At the mouth of a top-loading steam vessel, this ring gives the lid its sealing face and ties the lid's closure to the vessel; 600 a year are needed, and they meet steam and purified water at 134 °C. Measured down from the sealing face, a 300 mm bore shell 2 mm thick joins at 60 mm, two opposite lugs 20 mm thick join the 344 mm outside diameter between 21.5 and 41.5 mm, and a rubber deck seal grips that diameter between 13.5 and 18.5 mm, and down to 21.5 mm where its collars stand on the lugs. The lid's gasket is 6 mm wide on a mean diameter of 314 mm, its 298 mm spigot dips 6 mm into the bore, and at the test pressure of 0.63 MPa each lug is pulled upward with 25.5 kN at 195 mm from the axis, which must leave no lasting bend.

The pull on the lugs sets the section. The shell holds the ring down at 151 mm from the axis, 44 mm inside each pull, so each lug tries to roll the ring with 25.5 x 44 = 1122 N m. Half of that goes each way round. The ring is therefore 22 mm thick radially where the lugs join, and about 45 mm high: 561 N m then makes some 104 MPa of shear, and 316L with a proof stress of 200 MPa yields at 115 MPa. That leaves only a tenth in hand, so the steel must be bought to that proof stress. Sheet rolled to the shell's thickness would twist there and open the seal.

It is turned from 316L, which suits steam and welds to the shell. Turning also gives a flat sealing face and a bore true to it. The flat runs from 304 to 334 mm diameter, so the gasket, 308 to 320 mm, lies wholly on it. A 2 mm chamfer at the mouth leads the spigot and baskets in.

At the bottom the section drops to a neck 2 mm thick and 10 mm long. The shell's weld then joins thin metal to thin metal, away from the heavy ring that would draw off its heat. A 45 degree flank leads from the neck toward the ring.

The full diameter runs 3.5 mm below the lugs, leaving room for the lower edge of their welds.

The part in build123d (millimetres):

```python
"""Rim flange."""

from build123d import *

BORE_R = 150
WALL = 2
RIM_Z = 790
RIM_R = 172
NECK_Z = 730
RIM_OUTSIDE = [(BORE_R + WALL, NECK_Z - RIM_Z), (BORE_R + WALL, -50), (BORE_R + 6, -46), (RIM_R - 1, -46), (RIM_R, -45), (RIM_R, -6), (RIM_R - 1, -5), (RIM_R - 4, -5), (RIM_R - 4, -1), (RIM_R - 5, 0)]
RIM_BORE = [(BORE_R + 2, 0), (BORE_R, -2), (BORE_R, NECK_Z - RIM_Z)]
profile = RIM_OUTSIDE + RIM_BORE

with BuildPart() as part:
    with BuildSketch(Plane.XZ):
        Polygon(*profile, align=None)
    revolve(axis=Axis.Z)

result = part.part
```
